A front-heavy indoor robot would tip when it brakes down a ramp with its arm out, so it needs at least 0.55 kg hung behind it, on an axis 240 mm behind its centre. The weight sits between two upright arms whose inner faces are 288 mm apart; each is 6 mm thick and has a 5.5 mm hole on that axis. Batteries slide out to the rear across a plane 12 mm above the axis, and nothing may reach it. Students handle the robot daily in dry rooms, and 60 are built a year.

Room decides the material. The radius must stay under 12 mm, and 0.55 kg of aluminium over 288 mm would need a bar 30 mm thick. Steel would fit, but it would need plating against fingerprints and rust. Free-cutting brass needs none and is a little denser, so I pay more for the bar and save a finish.

An 18 mm bar, 288 mm long, weighs 0.62 kg and stays 3 mm below the batteries' path. It is stock diameter: sawn, then faced and drilled at both ends in the lathe. Each end has an M5 thread, 10 mm deep, so one screw through each arm holds it, and the bar also ties the two arms together. The ends have 1 mm chamfers, since people will take hold of it.

The model, in OpenSCAD:

```openscad
// Counterweight, drawn standing: z runs along its axis, from one arm's inner face to the other's.

$fn = 96;

M5 = 5;
LEAD_IN = 0.5;
WEIGHT_D = 18;
WEIGHT_L = 288;
WEIGHT_TAP_L = 10;

eps = 0.01;

module bar() {
    chamfer = 2 * LEAD_IN;
    r = WEIGHT_D / 2;
    rotate_extrude()
        polygon([
            [0, 0],
            [r - chamfer, 0],
            [r, chamfer],
            [r, WEIGHT_L - chamfer],
            [r - chamfer, WEIGHT_L],
            [0, WEIGHT_L]
        ]);
}

module counterweight() {
    difference() {
        bar();
        translate([0, 0, -eps])
            cylinder(d = M5, h = WEIGHT_TAP_L + eps);
        translate([0, 0, WEIGHT_L - WEIGHT_TAP_L])
            cylinder(d = M5, h = WEIGHT_TAP_L + eps);
    }
}

counterweight();
```
